Grease from a robot joint's gear must not reach the motor behind it. One part holds the shaft seal between them and also secures the motor's front bearing. The same part serves three joint sizes, six per arm, 6,000 a year.

Datum: the bearing's front face, z = 0, forward positive.

- Bearing: 37 mm outside. Its outer ring stands 1.5 mm proud of the housing's wall and must be clamped against up to 110 N of thrust either way.
- Wall: four M2 threads on a 42.6 mm circle.
- Lip seal 28 × 35 × 4, on a 28 mm sleeve turning at 3,030 rpm, concentric with the bearing.
- Room over all three sizes: 49 mm across up to z 2, then 42 mm across up to z 6.5, where a flexing gear part begins.
- The path round the outside of the seal must be closed too.

Seal and bearing share an axis, so one turned ring in 6061-T6 carries both seats.

The allowed space is wide near the wall and narrow ahead of it, and the part follows that. A flange 48.4 mm across and 2.5 mm thick ends at z 1.3. A nose 37.4 mm across reaches z 5 and holds the seal in a 35 mm seat.

A 37.04 mm recess fits over the outer ring, so the seal centres on the bearing itself. The recess is 1.2 mm deep and the ring stands 1.5 mm proud. The 0.3 mm left open behind the flange makes the screws clamp the ring, not the wall. Flange sealant fills that gap.

A floor 0.8 mm thick separates seal and bearing, open to 33 mm so that it presses on the outer ring only.

The M2 screws are countersunk. Cap heads would stand to z 3.3 outside the 42 mm circle and foul the gear.

CAD program (build123d, mm):

```python
"""Seal carrier. It centres on the front bearing's outer ring and clamps it; flange sealant fills the nip behind it.

z = 0 is the bearing's front face, as in the brief, but forward is -z here: the nose ends at z = -5."""

import math
from build123d import *

EDGE = 0.3
SLIP = 0.02  # added to the recess's radius, so that it slips over the outer ring
CLEARANCE = {2: 2.4, 2.5: 2.9, 3: 3.4, 4: 4.5, 6: 6.6}
FRONT_BEARING = (25, 37, 7)
LIP_R = 16.5
BEARING_PROUD = 1.5
NIP = 0.3
SHAFT_SEAL = (28, 35, 4)
SEAL_FLOOR = 0.8
CARRIER_R = 24.2
CARRIER_T = 2.5
CARRIER_NOSE_R = 18.7
CARRIER_NOSE = 5
CARRIER_SCREW_R = 21.3
CARRIER_SCREWS = 4


def polar(r, angle, z=0):
    return Vector(r * math.cos(math.radians(angle)), r * math.sin(math.radians(angle)), z)


def angles(count, start=0):
    return [start + 360 * k / count for k in range(count)]


def circle_of(r, count, z=0, start=0):
    return [polar(r, a, z) for a in angles(count, start)]


def chamfered(corners):
    """An outline from corners (r, z) or (r, z, chamfer)."""
    points = []
    for k, corner in enumerate(corners):
        if len(corner) == 2:
            points.append(corner)
            continue
        for other in (corners[k - 1], corners[(k + 1) % len(corners)]):
            share = corner[2] / math.dist(corner[:2], other[:2])
            points.append(tuple(corner[i] + (other[i] - corner[i]) * share for i in (0, 1)))
    return points


def section(corners):
    """The half section of a round piece, to be revolved about z."""
    with BuildSketch(Plane.XZ) as sketch:
        with BuildLine():
            Polyline(*chamfered(corners), close=True)
        make_face()
    return sketch.sketch


def from_below(points):
    return [Pos(p) * Rot(180, 0, 0) for p in points]


def carrier_screw_points(z):
    return circle_of(CARRIER_SCREW_R, CARRIER_SCREWS, z, 180 / CARRIER_SCREWS)


CARRIER_BACK = BEARING_PROUD - NIP
CARRIER_FRONT = CARRIER_BACK - CARRIER_T
CARRIER_SINK_D = 4.5  # ISO 10642 M2


def carrier_outline():
    seat_r, pilot_r = SHAFT_SEAL[1] / 2, FRONT_BEARING[1] / 2 + SLIP
    return [(seat_r, -CARRIER_NOSE, EDGE), (CARRIER_NOSE_R, -CARRIER_NOSE, EDGE), (CARRIER_NOSE_R, CARRIER_FRONT), (CARRIER_R, CARRIER_FRONT),
            (CARRIER_R, CARRIER_BACK, EDGE), (pilot_r, CARRIER_BACK, EDGE), (pilot_r, 0), (LIP_R, 0), (LIP_R, -SEAL_FLOOR), (seat_r, -SEAL_FLOOR)]


with BuildPart() as part:
    revolve(section(carrier_outline()), Axis.Z)
    with Locations(*from_below(carrier_screw_points(CARRIER_FRONT))):
        CounterSinkHole(CLEARANCE[2] / 2, CARRIER_SINK_D / 2, CARRIER_T, 90)

result = part.part
```
